- Holds up the overhanging end of a raised deck on a bench winding machine.
- Datum: the top of the plywood baseboard, which is 9 mm thick and has a 4.5 mm hole on the post's axis.
- The deck is 2 mm aluminium sheet with its underside 87 mm above the datum. Over the post it has a slot 4.5 mm wide and 8.5 mm long, so that it can be shifted 2 mm either way and then fixed.
- Both joints must open with a screwdriver, one from under the board and one from above the deck.
- Load: 10 N down and 5 N sideways at the top.
- Dry indoor use.
- 40 a year.

The post sets a height and takes a screw at each end, so a plain round bar is enough. I turn it from 6 mm brass, which drills and taps cleanly, and face it to 86 mm; a 1 mm washer under its foot makes up the 87 mm.

Each end is tapped M4 to 9 mm, with the drill going to 12 mm so the tap has room. A screw that enters 5 to 6 mm never reaches the end of the thread.

The weakest section is the tapped foot, 6 mm outside and 4 mm inside. Its section modulus is 17 mm³, so 5 N x 86 mm gives about 25 MPa, which is low for brass.

The weak points are the seats. After the 0.3 mm chamfer, only a ring 0.45 mm wide would bear on bare plywood round its hole, and at the top there is only 0.45 mm of face on each side of the deck's slot. That carries the 10 N down, but at the foot not the 5 N sideways: the ring's section modulus is only 8 mm³, so 5 N x 87 mm would press on the wood with about 54 MPa on top of the screw's pull, and plywood crushes at about 10 MPa. So a steel M4 washer, 12 mm outside and 1 mm thick, goes between post and board, which brings the 54 MPa down to about 3 MPa. Both screws should still be tightened with care, so that the post doesn't sink into the wood.

CAD program (FreeCAD, mm):

```python
"""Tall post."""

import math
import FreeCAD as App
import Part
from FreeCAD import Vector

SHEET = 2
PITCH = {2: 0.4, 3: 0.5, 4: 0.7, 5: 0.8, 6: 1, 8: 1.25}
END_CHAMFER = 0.3
BASE_TOP = -39
SEAT_WASHER = 1  # thickness; 12 outside, it spreads the foot's load on the plywood
POST_D, POST_TAP, POST_THREAD, POST_DRILL = 6, 4, 9, 12
DECK_TOP = 50
TALL_POST_L = DECK_TOP - SHEET - BASE_TOP - SEAT_WASHER


def outline(points):
    """A face through the points on XZ, the half section of a round piece."""
    corners = [Vector(x, 0, z) for x, z in points]
    return Part.Face(Part.makePolygon(corners + corners[:1]))


length = TALL_POST_L

crest, core = POST_TAP / 2, (POST_TAP - PITCH[POST_TAP]) / 2
end = [(0, POST_DRILL + core / math.tan(math.radians(59))), (core, POST_DRILL), (core, POST_THREAD), (crest, POST_THREAD), (crest, 0),
       (POST_D / 2 - END_CHAMFER, 0), (POST_D / 2, END_CHAMFER)]
profile = outline(end + [(r, length - z) for r, z in reversed(end)])

result = profile.revolve(Vector(0, 0, 0), Vector(0, 0, 1), 360)
Part.show(result)
```
